We need the visible front of a wall air conditioner. The owner lifts it to reach the filters and takes it off to wipe it. Datum in mm: x from the middle, y out from the wall, z up from the unit's lower edge.

- It continues a case 780 wide, whose front stands at y 215 at z 81. The case's flat front deck is at y 200, and a fixed band ends at z 81.
- Hinge pins at y 195, z 260, x ±343 to ±348: 6 across, with flats 3.8 apart. The flats stand 15° off upright, lower end towards the room. The case is open round them back to y 187. Behind each, a window from z 257 to 272.5 goes on through the 2.4 mm wall there, and its sill is a ledge. Beyond x ±347 the case's shoulders are rounded about the pins' axis, at 14.5 radius.
- Deck windows 6 wide and 12 high at x ±365, z 108; the deck is 2.4 thick.
- With the panel lifted 90°, a 3 mm wide prop with a tip of 1.5 radius stands at x -55, y 293, z 274 and carries it.

It must lift at least 90°. Living-room finish, 200,000 a year.

Appearance leads here, so the panel is moulded in HIPS against a polished cavity, with a 2.4 mm wall and the gate on a hidden edge. Slides at both ends form the hinge eyes.

Between x ±344 the lower edge is raised to z 97. That leaves a 16 mm gap above the band for the fingers.

Two arms, 3.5 mm wide, carry eyes of 6.4 mm bore. Each eye has a 4.2 mm mouth facing straight back. The 6 mm pin can't pass it until the panel is lifted 105°, where the mouth lines up with the 3.8 mm flats. There the arms' heels land on the ledges, and further lift prises the panel off. The upper jaw is flared so that it clears the pin as this happens.

Two sprung catches at x ±368 snap behind the deck. A small ledge inside, at x -55, receives the prop's tip. The thin arms are the weak spot if the panel is forced sideways.

The finish decides the roots. At their full 3.5 and 3.1 mm, the arms and catches would be thicker than the 2.4 mm wall that they meet, and the polished face would show sink marks there. So both are necked to 1.4 mm (60% of the wall) over the 3 mm next to the front. Three 1.4 mm gussets brace each arm's neck on its inner side, so that it's no weaker sideways: at the front the section modulus is 43 mm³, against 40 for a plain 3.5 mm arm and 6 for the neck alone. The core can't draw straight out of these necks, past the thicker part behind them, so lifters form them, on the outer sides of the arms and catches. Those at the catches form the hooks too.

Each catch bends in its neck, and about 3 N sideways springs it the 0.5 mm that frees it, a fifth of what a plain one would take. That is enough, as the panel's own weight, in front of the pins, keeps it shut.

The part in CadQuery (millimetres):

```python
"""Front panel. x and z are the brief's; the wall is y = 0, and y is negative towards the room."""

from math import asin, cos, degrees, radians, sin, tan
import cadquery as cq

WALL, DRAFT = 2.4, 0.6
SLOPE = tan(radians(DRAFT))
FRONT, BEHIND = -1, 1
WIDTH, DEPTH, REAR, EDGE_R = 780, 215, -1, 6
BELLY, BELLY_R = (-70, 206), 205
BAND_Z, FRONT_R, FRONT_ARC, SHOULDER_R = 81, 1830, 5.35, 29
DECK_Y = -200
RECESS_Y = -187
SEAM = 0.6
HINGE, KNUCKLE_R, ARM_X, PANEL_REST, PANEL_LIFT = (-195, 260), 14.5, (343, 346.5), 90, 105
GRIP_X, GRIP_Z, PANEL_TOP = 344, 97, 253.5
HINGE_D, HINGE_FLATS, HINGE_PLAY = 6, 3.8, 0.4  # the eyes' mouths pass the pins' flats at full lift only
HEEL = (RECESS_Y + 1.8, HINGE[1] - HINGE_D / 2)  # there the arms' heels land on a ledge, and more lift prises the panel off unharmed
STAY_X = -55
STAY_AT = (DECK_Y + WALL / 2, 215)
STAY_TIP = (-4.2, -111.2)
TIP_R = 1.5
STAY_SET = 120
CATCH_X, CATCH_Z, CATCH_W = 368, 108, 10
ROOT, NECK, GUSSET_ZS = 1.4, 3, (243.5, 247.5, 251.5)  # roots of 60% of the wall, over the 3 mm next to the front, leave no sink marks


def polar(centre, radius, angle):
    return centre[0] + radius * cos(radians(angle)), centre[1] + radius * sin(radians(angle))


def belly(angle, depth=0):
    return polar(BELLY, BELLY_R - depth, -90 - angle)


def turned(point, centre, angle):
    u, v = point[0] - centre[0], point[1] - centre[1]
    c, s = cos(radians(angle)), sin(radians(angle))
    return centre[0] + u * c - v * s, centre[1] + u * s + v * c


def prism(side, x0, x1, way, root=0):
    """A side view (y, z) drawn out from x0 to x1. Both ends lean in by the draft, the given way from the root on."""
    front, rear = -300, 20
    lean_front, lean_rear = (way * (y - root) * SLOPE for y in (front, rear))
    plan = (
        cq.Workplane("XY", origin=(0, 0, -50))
        .polyline([(x0 + lean_front, front), (x1 - lean_front, front), (x1 - lean_rear, rear), (x0 + lean_rear, rear)])
        .close()
        .extrude(400)
    )
    return side.extrude(400, both=True).intersect(plan)


def block(x0, x1, y0, y1, z0, z1):
    return cq.Workplane("XY", origin=(x0, y0, z0)).box(x1 - x0, y1 - y0, z1 - z0, centered=False)


def body(inset=0, rear=REAR):
    """The unit's outer form, or the room so far inside it."""
    crease = degrees(asin((DEPTH + BELLY[0] - inset) / (BELLY_R - inset)))
    front = (FRONT_R - DEPTH, BAND_Z)
    shoulder = polar(front, FRONT_R - SHOULDER_R, 180 - FRONT_ARC)
    low, high = belly(DRAFT, inset), polar(shoulder, SHOULDER_R - inset, 90 + DRAFT)
    side = (
        cq.Workplane("YZ")
        .moveTo(rear, low[1] - (rear - low[0]) * SLOPE)
        .lineTo(*low)
        .threePointArc(belly(25, inset), belly(crease, inset))
        .lineTo(*polar(front, FRONT_R - inset, 180))
        .threePointArc(polar(front, FRONT_R - inset, 177), polar(front, FRONT_R - inset, 180 - FRONT_ARC))
        .threePointArc(polar(shoulder, SHOULDER_R - inset, 135), high)
        .lineTo(rear, high[1] + (rear - high[0]) * SLOPE)
        .close()
    )
    return (
        prism(side, inset - WIDTH / 2, WIDTH / 2 - inset, FRONT)
        .edges()
        .filter(lambda e: abs(e.Center().x) > WIDTH / 3 and e.Center().y < rear - 1)
        .fillet(EDGE_R - inset)
    )


def panel_foot(inset=0):
    """What lies below the panel's rim; further in for its inside."""
    foot, grip = BAND_Z + SEAM + inset, GRIP_Z + inset
    below = (
        cq.Workplane("YZ")
        .polyline([(-230, foot + 0.3), (-150, foot - 0.6), (-150, -10), (-230, -10)])
        .close()
        .extrude(400, both=True)
    )
    recess = cq.Workplane("YZ").polyline([(-230, grip + 0.3), (-150, grip - 0.6), (-150, 0), (-230, 0)]).close()
    return below.union(prism(recess, -GRIP_X - inset, GRIP_X + inset, BEHIND, -DEPTH))


r = KNUCKLE_R + SEAM
knuckle = (
    cq.Workplane("YZ", origin=(ARM_X[1], 0, 0))
    .moveTo(-230, 252)
    .lineTo(*polar(HINGE, r, 212))
    .threePointArc(polar(HINGE, r, 230), polar(HINGE, r, 262))
    .lineTo(-150, 240)
    .lineTo(-150, 300)
    .lineTo(-230, 300)
    .close()
    .extrude(400 - ARM_X[1])
)

arm = (
    cq.Workplane("YZ")
    .moveTo(-207.5, 232)
    .lineTo(-205.5, 251)
    .threePointArc((-203.7, 259), (-201.5, 264.5))
    .lineTo(*polar(HINGE, 10.2, 102))
    .lineTo(*turned(HEEL, HINGE, PANEL_LIFT))
    .lineTo(*polar(HINGE, 6, 85))
    .threePointArc(polar(HINGE, 6, 0), polar(HINGE, 6, -55))
    .close()
)
jaw = (HINGE_FLATS + HINGE_PLAY) / 2
eye = cq.Workplane("YZ", origin=(ARM_X[0] - 1, *HINGE)).circle((HINGE_D + HINGE_PLAY) / 2).extrude(6)
lead_in = (
    cq.Workplane("YZ", origin=(ARM_X[0] - 1, *HINGE))
    .polyline([(0, -jaw), (3.5, -jaw - 0.04), (7, -jaw - 1), (7, jaw + 2.5), (2.6, jaw + 0.04), (0, jaw)])
    .close()
    .extrude(6)
)  # the upper jaw flares, to clear the pin as the heel prises
neck = (
    cq.Workplane("YZ", origin=(ARM_X[0] + ROOT, 0, 0))
    .polyline([(-210, 230), (-203.5, 230), (-201.4, PANEL_TOP), (-201.4, PANEL_TOP + NECK), (-210, PANEL_TOP + NECK)])
    .close()
    .extrude(4)
)  # what the arm lacks on its outer side, next to the front
hinge_arm = prism(arm, *ARM_X, BEHIND, -207).cut(eye).cut(lead_in).cut(neck)

gusset_plan = (
    cq.Workplane("XY", origin=(ARM_X[0], 0, 240))
    .polyline([(0.5, -206), (-5.7, -206), (-3.8, -200), (0.5, -200)])
    .close()
    .extrude(20)
)  # narrow enough to clear the filter's edge
for z in GUSSET_ZS:
    gusset = (
        cq.Workplane("YZ")
        .polyline([(-207, z), (-199, z + 0.08), (-199, z + ROOT - 0.08), (-207, z + ROOT)])
        .close()
        .extrude(400)
    )
    hinge_arm = hinge_arm.union(gusset.intersect(gusset_plan))

catch = (
    cq.Workplane("XY", origin=(CATCH_X, 0, CATCH_Z - CATCH_W / 2))
    .polyline([(-2.4, -213), (-1, -213), (-0.9, -209.4), (0.65, -209.4), (0.55, -201), (-0.1, -200.4), (-0.1, -197.5), (0.5, -196.7), (-0.9, -193), (-1.9, -193)])
    .close()
    .extrude(CATCH_W)
)  # neck and hook are both on the outer side, for one lifter

stay_tip = (STAY_AT[0] + STAY_TIP[0], STAY_AT[1] + STAY_TIP[1])
seat = turned(turned(stay_tip, STAY_AT, -STAY_SET), HINGE, PANEL_REST)[1] - TIP_R - 0.5
stay_seat = prism(
    cq.Workplane("YZ")
    .polyline([(-212, seat + 0.05), (-206.7, seat), (-206.7, seat - 1.4), (-212, seat - 1.5)])
    .close(),
    STAY_X - 10, STAY_X + 10, BEHIND, -212,
)  # the stay's seat

panel = (
    body()
    .cut(block(-400, 400, DECK_Y - SEAM, 10, -10, 300))
    .cut(block(-400, 400, -230, 0, PANEL_TOP, 300))
    .cut(knuckle)
    .cut(knuckle.mirror("YZ"))
    .cut(panel_foot())
    .cut(body(WALL, 10).cut(panel_foot(WALL)))
)
for fitting in (hinge_arm, catch):
    panel = panel.union(fitting).union(fitting.mirror("YZ"))

result = panel.union(stay_seat)
```
